One end of a robot vacuum's roller turns in a ball bearing, and this part holds that bearing still in the roller's housing. Users lift out the roller with bearing and sheath together to cut away hair, then drop it back without tools.

Distances along the axis are from the roller's middle, in mm.
- Bearing: 4 × 9 × 4, from 80 to 84. The roller's stub behind it is 5.6 across.
- Roller's end flange: 21.6 across, outer face at 75.5.
- Housing: a slot 12.9 wide at its roof, open below; its roof is 6.45 above the axis. Its drafted wall runs from 83.4 to 85.1 at the roof and from 83.6 to 84.9 at the foot.
- Way in: the roller is raised into the housing 7.4 further out, then slides home along its axis, and the sheath with it through the slot.
- Guard: a support 6.45 below the axis from 80.3 to 82.1, and an end stop, at 85.6 where it faces the sheath.

A stalled roller pulls with about 8 N, half of it here. Speed is 1,300 rpm. Fine dust is everywhere. 50,000 a year.

A square block answers the slot: it goes in from below, slides home and can't turn with the bearing. It is 12.6 mm across at the roller's end and, with its draft, just under 12.5 mm in the slot, which leaves about 0.2 mm a side. On the way home the wider end passes through the slot with 0.15 mm a side. It runs from 77 to 85.2 mm. That leaves 1.5 mm to the turning flange and 0.4 mm to the end stop.

It is moulded in acetal, which slides easily into the slot and hardly swells in damp. With only 4 N to carry, walls of 1.4 mm at the thinnest are ample.

The bearing's seat has eight ribs that are about 0.1 mm tight on the diameter. They centre the ring without the precise bore that a plain press fit would need. A shoulder 1.2 mm thick, with a 6.6 mm hole, stops the bearing.

On the roller's side a 9.8 mm mouth, 3 mm deep, sets the bearing back, so hair has further to creep. The sheath doesn't keep fine dust out: it reaches the bearing through the 2.1 mm gap round the stub and through the 6.6 mm hole. The bearing is therefore a 684-2RS, with a rubber seal on each side. It comes in this very size, 4 × 9 × 4, and its seals stand far more than 1,300 rpm. Every bore opens toward the roller or runs through, so the mould is in two parts.

The model, in FreeCAD:

```python
"""Bearing sheath. z runs along the roller's axis, away from the roller; z = 0 is the sheath's inner end, 77 mm from the roller's middle."""

import math

import FreeCAD as App
import Part
from FreeCAD import Vector

LEAST_DRAFT = 0.6
LEAD = 0.3
CRUSH = 0.011  # of its diameter, by which the ribs of a bearing's seat are tight
SHEATH_X0 = 77
SHEATH_X1 = 85.2
SHEATH_W = 12.6

Z = Vector(0, 0, 1)


def centred(w, r, z):
    """The outline of a square with rounded corners, at height z."""
    h = w / 2
    c = h - r
    edges = []
    for k in range(4):
        turn = App.Rotation(Z, 90 * k)
        start, end, centre = [turn.multVec(Vector(x, y, z)) for x, y in ((h, -c), (h, c), (c, c))]
        edges.append(Part.LineSegment(start, end).toShape())
        edges.append(Part.makeCircle(r, centre, Z, 90 * k, 90 * k + 90))
    return Part.Wire(edges)


def ribbed_seat(d, mouth, floor):
    """A moulded seat with eight ribs that centre a bearing of that diameter; a shoulder at its floor stops it."""
    depth = floor - mouth
    seat = Part.makeCylinder((d + 0.1) / 2, depth, Vector(0, 0, mouth))
    rib = Part.makeCylinder(0.6, depth, Vector(d * (1 - CRUSH) / 2 + 0.6, 0, mouth))
    for k in range(8):
        seat = seat.cut(rib.rotated(Vector(0, 0, 0), Z, 45 * k))
    return seat.rotated(Vector(0, 0, 0), Z, 22.5)


def lead_in(d, z, size=LEAD):
    """Chamfers the mouth, at z, of a bore that runs up."""
    return Part.makeCone(d / 2 + size, d / 2 - 0.2, size + 0.2, Vector(0, 0, z))


length = SHEATH_X1 - SHEATH_X0
mouth = length - 5.2
inset = length * math.tan(math.radians(LEAST_DRAFT))

sheath = Part.makeLoft([centred(SHEATH_W, 1.2, 0), centred(SHEATH_W - 2 * inset, 1.2 - inset, length)], True, True)
sheath = sheath.cut(Part.makeCylinder(9.8 / 2, mouth))
sheath = sheath.cut(ribbed_seat(9, mouth, length - 1.2))  # for a 684-2RS, whose rubber seals keep out the dust
sheath = sheath.cut(lead_in(9, mouth, LEAD + 0.05))
sheath = sheath.cut(Part.makeCylinder(6.6 / 2, length))

result = sheath.removeSplitter()
Part.show(result)
```
